The rider on a wet lifting platform needs something to hold along each side. The rail must also come off for transport.

- Two steel posts of 25 x 25 x 2 mm square tube stand 534.5 mm apart, open at the top. Their tops are 612 mm above the tread.
- An M6 bolt crosses each post 70 mm below its top, from side to side.
- The grip must be at least 700 mm above the tread, and comfortable for a gloved hand.
- Load: 500 N sideways, anywhere along the rail.
- Spray, fertiliser and bare metal rubbing in the posts.
- 60 a year.

A tube of 20 mm suits the hand and drops into the posts' 21 mm bore, so one bent hoop makes the rail and both its legs without a weld. Two bends of 50 mm radius bring the top to 802 mm above the tread. Each leg reaches 115 mm into its post, and a 6.6 mm hole 45 mm from its end takes the bolt.

I use 304 because paint would wear off in the posts.

The wall is 2.5 mm. A push at mid-length bends the top with at most 500 × 534.5 / 4 = 67 N m, or 124 MPa, and gives each leg 250 N × 180 mm = 45 N m, or 84 MPa. Straight over one leg it doubles to 90 N m, or 168 MPa, against annealed 304's yield of about 205. A wall of 1.5 mm would reach 240 MPa there, and the leg could take a set. A proof load of 500 N over one leg must still confirm it.

CAD program (CadQuery, mm):

```python
"""Handrail. z = 0 is the legs' feet, 497 mm above the tread, and x runs along the rail from one leg's axis.
HANDRAIL_TOP, HANDRAIL_FOOT and HANDRAIL_BOLT_Z are heights from the floor, which lies 753 mm below the tread."""

import cadquery as cq

CLEAR = {3: 3.4, 4: 4.5, 5: 5.5, 6: 6.6, 8: 9, 10: 11, 12: 13}
GUARD_POST_YS = (65.5, 600)
HANDRAIL_D, HANDRAIL_TOP, HANDRAIL_FOOT, HANDRAIL_BOLT_Z = 20, 1545, 1250, 1295
HANDRAIL_WALL, HANDRAIL_BEND = 2.5, 50

HANDRAIL_LEG = HANDRAIL_TOP - HANDRAIL_FOOT - HANDRAIL_BEND
HANDRAIL_SPAN = GUARD_POST_YS[1] - GUARD_POST_YS[0]

path = (
    cq.Workplane("XZ")
    .moveTo(0, 0)
    .lineTo(0, HANDRAIL_LEG)
    .tangentArcPoint((HANDRAIL_BEND, HANDRAIL_BEND))
    .hLine(HANDRAIL_SPAN - 2 * HANDRAIL_BEND)
    .tangentArcPoint((HANDRAIL_BEND, -HANDRAIL_BEND))
    .vLine(-HANDRAIL_LEG)
    .wire()
)

rail = (
    cq.Workplane("XY")
    .circle(HANDRAIL_D / 2)
    .circle(HANDRAIL_D / 2 - HANDRAIL_WALL)
    .sweep(path)
)

bolt_holes = (
    cq.Workplane("XZ")
    .pushPoints([(x, HANDRAIL_BOLT_Z - HANDRAIL_FOOT) for x in (0, HANDRAIL_SPAN)])
    .circle(CLEAR[6] / 2)
    .extrude(HANDRAIL_D, both=True)
)

result = rail.cut(bolt_holes)
```
